To centre a steel ring from inside, a gripper has padded anvils on its radial tubes. We need the side plate; two of them straddle each tube. Radii are from the ring's centre, depths from the tube's front face.

The tube is 50 mm deep, and M8 bolts cross it at 790 and 850 mm radius, 25 mm deep. The ring's bore is at 945 mm radius, from 103 to 153 mm deep. The pad's face stands at 940 mm, and its backing plate is welded between the side plates. Each anvil must be adjustable by 6 mm either way along the radius. Rings arrive from the far side, sometimes askew. A jaw slides along each tube; when it shuts without a ring, its side plates, in line with ours, reach in to 944 mm radius down to 97 mm deep, and their hooks, behind the ring's place, to 948 mm. A pair takes up to 2.6 kN. One pair also carries a ring sensor, on two M4 screws at 880 and 902 mm, 128 mm deep. We need 360 a year.

The load acts 103 mm away from the bolts, so a pair must resist 2,600 × 0.103 = 268 Nm. The bolts are 60 mm apart and take this as 4.5 kN across their slots. The 9 mm slots run along the radius for the ±6 mm of setting. Along them only clamping friction holds, which must be tested with a loaded ring.

In its own plane the plate is some 100 to 110 mm wide from the bolts to the pad, so 6 mm of S355 is hardly stressed.

The nose stands 1 mm behind the pad's face, so the ring touches the pad and not steel. Past the ring it runs on for 30 mm and slopes back by 18 mm. A ring that arrives askew slides down this ramp onto the pad.

The nose's front corner lies 103 mm deep, level with the ring. If the nose began less than 97 mm deep, a jaw that shuts empty would hit it at the outer end of its setting: 6 mm out, the nose stands at 945 mm, and the jaw's side plates reach in to 944 mm. From its corner the edge slopes back toward the bolts. At 97 mm deep it stands at 941 mm when set fully out, 3 mm clear of the jaw.

Every piece gets the two M4 threads for the sensor, so one laser-cut part serves all twelve places. Slots are cut with the outline, and threads are made in a jig.

The model, in CadQuery:

```python
"""Anvil cheek. x is the radius from the ring's centre; y is the depth plus 245, as the tube's front face lies at y = 245."""

import cadquery as cq

RING_D, RING_WALL, RING_W, RING_Y = 2000, 55, 50, 348
CLEAR = {3: 3.4, 4: 4.5, 5: 5.5, 6: 6.6, 8: 9, 10: 11, 12: 13.5, 16: 17.5, 20: 22, 24: 26}  # ISO 273 medium
PLATE_T = 6
TUBE = 50
FRAME_Y = 245
HEAD_BACK = 428
PAD_T = 8
ANVIL_BOLTS = (790, 850)
ANVIL_GAP, ANVIL_SETTING, ANVIL_RAMP = 5, 6, 18  # the anvils centre the ring, and are set to it in slots
SENSOR_HOLES = [(880, 373), (902, 373)]


def outline(corners, thickness):
    """A plate inside corners (x, y, radius)."""
    body = cq.Workplane("XY").polyline([(x, y) for x, y, _ in corners]).close().extrude(thickness)
    for x, y, radius in corners:
        body = body.edges(cq.selectors.NearestToPointSelector((x, y, thickness / 2))).fillet(radius)
    return body


ANVIL_X = RING_D / 2 - RING_WALL - ANVIL_GAP - PAD_T

front, nose = FRAME_Y + 6, ANVIL_X + PAD_T - 1  # the nose starts level with the ring, past the side plates of a jaw that shuts empty
plate = outline([(ANVIL_BOLTS[0] - 20, front, 10), (ANVIL_BOLTS[1] + 22, front, 15), (nose, RING_Y, 10), (nose, RING_Y + RING_W, 5),
                 (nose - ANVIL_RAMP, HEAD_BACK, 5), (850, RING_Y + RING_W + 5, 40), (ANVIL_BOLTS[0] - 20, 300, 20)], PLATE_T)
slots = (
    cq.Workplane("XY")
    .pushPoints([(x, FRAME_Y + TUBE / 2) for x in ANVIL_BOLTS])
    .slot2D(2 * ANVIL_SETTING + CLEAR[8], CLEAR[8])
    .extrude(PLATE_T)
)
sensor_holes = cq.Workplane("XY").pushPoints(SENSOR_HOLES).circle(4 / 2).extrude(PLATE_T)

result = plate.cut(slots).cut(sensor_holes)
```
